To sink wheels down, a pool robot needs in each side of its dome a float with at least 3 N of net lift, at depths to 2.5 m; 40,000 are needed a year. With sideways and lengthwise distances from the body's middle and heights from the floor, the float hangs on a 9 mm boss that ends at (97, 20, 238) mm and takes a 4.2 mm screw with a 16 mm washer, under a ceiling that stands at about 253 mm where x is 60, rises to a ridge of about 268 at x = 83 and falls to about 213 at x = 134. Pump, cable and filter bag leave it the space from x = 57 to 140 and y = -38 to 90, above a height of 195, and it mustn't turn or rattle.

Lift comes from volume, so the float fills the space under the ceiling. It is a block 74 x 110 mm with its flat underside at a height of 200 mm and its top shaped to the dome. That is about 370 cm³. At 0.11 g/cm³ the foam weighs 41 g, which leaves 329 g, or 3.2 N. How much of that it keeps when squeezed at 2.5 m is to be tested.

Closed-cell foam takes up hardly any water and needs no sealed shell, which could leak. It is expanded in a mould parted at the underside, with 1.5 degrees of draft on the sides and 10 mm corners.

The shaped top fits up into the ceiling's ridge, which keeps the block from turning, so one screw is enough. A 24 mm well lets washer and driver up to the boss. The foam's seat lies 1 mm below the boss's end, so the washer squeezes the block against the dome before it meets the boss.

The model, in build123d:

```python
"""Trim float."""

import math
from functools import cache
from build123d import *

DRAFT = 0.6  # degrees, on bosses, ribs and pockets
GAP = 0.3  # between mouldings
WALL = 3
SEAM_Z = 142
EGG_W, EGG_L, EGG_H = 159, 240, 171  # half axes of the dome
EGG_Z = 125  # height of its centre
PLAN_POWER, CROWN_POWER = 2.35, 2.05  # how full it is, from above and from the side
DISH_R, DISH_Z = 126, 239  # hand recess
HANDLE_TOP = 297
DOME_BOSS_D = 9
TRIM_W, TRIM_L, TRIM_R, TRIM_Z = 74, 110, 10, 200  # width, length, corner, and height of the underside
TRIM_X, TRIM_Y = 97, 20  # its middle and its boss, clear of the cable's service loop
TRIM_BOSS_Z, TRIM_SQUEEZE, TRIM_WELL_D = 238, 1, 24  # the washer squeezes the foam against the dome


def slope(angle):
    return math.tan(math.radians(angle))


def post(origin, way, d, length, draft=DRAFT):
    """A round boss or core pin, d across at its origin; it narrows along its way."""
    at = Plane(origin, z_dir=way)
    return Solid.make_cone(d / 2, d / 2 - length * slope(draft), length, at) if draft else Solid.make_cylinder(d / 2, length, at)


def closed_curve(points):
    """A smooth ring through an even number of points, in two halves."""
    p, half = [Vector(point) for point in points] * 2, len(points) // 2
    ways = [(p[k + 1] - p[k - 1]) * (2 / 3) - (p[k + 2] - p[k - 2]) / 12 for k in (0, half)]
    return Wire([Edge.make_spline(p[k : k + half + 1], ways[::turn], parameters=list(range(half + 1)), scale=False) for k, turn in ((0, 1), (half, -1))])


def oval(z, half_w, half_l, power):
    turns = [2 * math.pi * k / 32 for k in range(32)]
    radii = [(abs(math.cos(t)) ** power + abs(math.sin(t)) ** power) ** (-1 / power) for t in turns]
    return closed_curve([(half_w * r * math.cos(t), half_l * r * math.sin(t), z) for r, t in zip(radii, turns)])


def egg_row(z, inset=0):
    size = (1 - ((z - EGG_Z) / (EGG_H - inset)) ** CROWN_POWER) ** (1 / CROWN_POWER)
    return z, (EGG_W - inset) * size, (EGG_L - inset) * size, PLAN_POWER


@cache
def egg(inset):
    low, high = math.asin((SEAM_Z - 6 - EGG_Z) / EGG_H), math.radians(74 - inset / 4)
    return Solid.make_loft([oval(*egg_row(EGG_Z + (EGG_H - inset) * math.sin(low + (high - low) * k / 11), inset)) for k in range(12)])


def dish(inset):
    return Pos(0, 0, DISH_Z + DISH_R) * Rot(0, -90, 0) * Solid.make_sphere(DISH_R + inset, angle1=-90, angle2=90)


@cache
def skin(inset):
    """The top with its hand recess, or the room so far under it."""
    return egg(inset) - dish(inset)


@cache
def make_trim_float():
    """Closed-cell foam that lies against the inside of the dome, whose ridge keeps it from turning. It makes the robot sink wheels down."""
    seat = (TRIM_X, TRIM_Y, TRIM_BOSS_Z - TRIM_SQUEEZE)
    with BuildPart() as block:
        with BuildSketch(Plane.XY.offset(TRIM_Z)):
            with Locations((TRIM_X, TRIM_Y)):
                RectangleRounded(TRIM_W, TRIM_L, TRIM_R)
        extrude(amount=HANDLE_TOP - TRIM_Z, taper=1.5)
        add(skin(WALL), mode=Mode.INTERSECT)
        add([post(seat, (0, 0, 1), DOME_BOSS_D + 2 * GAP, 40, -1.5), post(seat, (0, 0, -1), TRIM_WELL_D, 40, -1.5)], mode=Mode.SUBTRACT)
    return block.part


result = make_trim_float()
```
